While a cabinet is being drilled and wired, metal chips must not fall through the vents on top of a controller, and the fitter must notice the guard and pull it off before switching on. The top is 70 mm wide and 225 mm deep, measured from the front. Vents cover widths 4.3 to 65.7 mm and depths 19.6 to 206.6 mm. Four screw heads, 5.6 mm across, stand 5.5 mm in from the sides at depths 8.5 and 219 mm. A wall bracket rises behind the rear edge, and a keypad housing stands 20 mm out in front, level with the top. The guard is used once, and 800 are needed a year.

It is thrown away after one use, so it should be one flat piece that needs no tool to fit or remove. I cut it on a steel-rule die from adhesive PET film, 0.3 mm thick, which stops a chip and is stiff enough to peel in one pull.

The main area is 66 mm wide and runs from 13 to 214 mm in depth. It passes the vents by 2.2 mm at the sides and over 6 mm at the ends, enough for the adhesive to hold on plain metal. It also ends short of the four screw heads, so it lies flat.

Between the heads a narrower strip, 48 mm wide, runs on. At the back it stops 1 mm before the edge, clear of the bracket. In front it runs 12.5 mm out over the keypad housing, as a tab that a fitter sees and can lift. With bare adhesive the tab would stick to the housing, so the backing paper is slit across at the top's front edge, and its outer 12.5 mm stays on the tab when the rest is peeled off. The film goes through the die with its paper up, and a rule 0.3 mm lower than the outline's cuts the paper alone. The program draws only the film. White film makes it harder to overlook. Corners are rounded 1 mm so they do not lift.

CAD program (build123d, mm):

```python
"""Dust sheet. Covers the upper vents while the cabinet is drilled and wired; it is pulled off by its tab.

x runs across from the middle of the top's width, y back from its front edge, z up from its face.
"""

from build123d import *

WIDTH = 70
DEPTH = 225
DUST_T, DUST_SIDE, DUST_TAB_W, DUST_TAB_OUT, DUST_YS = 0.3, 2, 48, 12.5, (13, 214)

with BuildPart() as sheet:
    with BuildSketch() as outline:
        with Locations((0, sum(DUST_YS) / 2)):
            Rectangle(WIDTH - 2 * DUST_SIDE, DUST_YS[1] - DUST_YS[0])
        with Locations((0, -DUST_TAB_OUT)):  # the backing paper is slit at y = 0, and stays on the tab in front of it
            Rectangle(DUST_TAB_W, DEPTH - 1 + DUST_TAB_OUT, align=(Align.CENTER, Align.MIN))
        fillet(outline.vertices(), 1)
    extrude(amount=DUST_T)

result = sheet.part
```
